Each of four cantilevered roller shafts in a rice-forming machine needs a housing that carries it through the wall between the wet food side and the drive (6,000 a year). Taking the wall's wet face as zero, the 10 mm shaft has a 13 mm collar from 17 to 49 mm, with a 6000 bearing (10 × 26 × 8) against each end of it, and a 10 × 22 × 7 lip seal that must be changed from the wet side. The wall and a parallel tie plate, both 1.5 mm thick with their outer faces 60 mm apart, have 30.2 mm holes and three 3.4 mm screw holes on a 38 mm circle; neighbouring shafts are 57 mm away. A jam puts 140 N across the shaft 36.5 mm ahead of the wall.

Both bearings share one straight 26 mm bore, cut in a single setting from the rear, so they line up. The front outer ring stops on a shoulder at 9 mm and a circlip in a groove at 57.1 holds the rear one. The jam load puts 140 × 89.5/40 = 313 N on the front bearing, well within a 6000.

The seal has its own 22 mm seat, 7 deep and open to the wet face, so it can be pulled without disturbing the bearings. The 19 mm land behind it stops the seal.

Spigots of 30 mm, each as long as the sheet is thick, centre the housing in both plates. Three M3 threads, 8 deep, hold each end. An outside diameter of 45 leaves 2 mm of metal outside the threads and 12 mm to the next housing. Everything but the screw holes is round, so I turn it from 6061-T6 bar.

The part in OpenSCAD (millimetres):

```openscad
// Bearing housing.

$fn = 96;
eps = 0.01;

SHEET = 1.5;
HOUSING_D = 45;
HOUSING_L = 60;
SPIGOT_D = 30;
HOUSING_PCD = 38;
HOUSING_TAP_DEPTH = 8;
BEARING_D = 26;
BEARING_ZS = [9, 49];
// seat for a DIN 3760 seal, open to the wet side
SEAL_D = 22;
SEAL_W = 7;
SHOULDER_D = 19;
// DIN 472 groove
CIRCLIP_Z = 57.1;
CIRCLIP_D = 27.2;
CIRCLIP_GROOVE = 1.3;

// A blind tapped hole from z = 0 inward, with the tap drill's point below it.
module tapped(d, depth, core = 1.25) {
    drilled = depth + d / 2 + 1;
    rotate_extrude()
        polygon([
            [0, -eps], [d / 2, -eps], [d / 2, depth], [core, depth],
            [core, drilled], [0, drilled + core * tan(31)]
        ]);
}

r = HOUSING_D / 2;
spigot = SPIGOT_D / 2;
seat = BEARING_D / 2;
seal = SEAL_D / 2;
end = HOUSING_L;
shoulder = BEARING_ZS[0];
step = [
    [spigot - 0.4, 0], [spigot, 0.4], [spigot, SHEET],
    [r - 0.5, SHEET], [r, SHEET + 0.5]
];

module body() {
    rotate_extrude()
        polygon(concat(
            [[seal + 0.4, 0]],
            step,
            [for (i = [len(step) - 1 : -1 : 0]) [step[i][0], end - step[i][1]]],
            [
                [seat + 0.5, end], [seat, end - 0.5],
                [seat, CIRCLIP_Z + CIRCLIP_GROOVE],
                [CIRCLIP_D / 2, CIRCLIP_Z + CIRCLIP_GROOVE],
                [CIRCLIP_D / 2, CIRCLIP_Z], [seat, CIRCLIP_Z],
                [seat, shoulder], [seal, shoulder], [seal, shoulder - 0.5],
                [SHOULDER_D / 2, shoulder - 0.5], [SHOULDER_D / 2, SEAL_W],
                [seal, SEAL_W], [seal, 1]
            ]
        ));
}

difference() {
    body();
    for (a = [90, 210, 330])
        rotate(a) translate([HOUSING_PCD / 2, 0, 0]) {
            translate([0, 0, SHEET])
                tapped(3, HOUSING_TAP_DEPTH);
            translate([0, 0, end - SHEET]) mirror([0, 0, 1])
                tapped(3, HOUSING_TAP_DEPTH);
        }
}
```
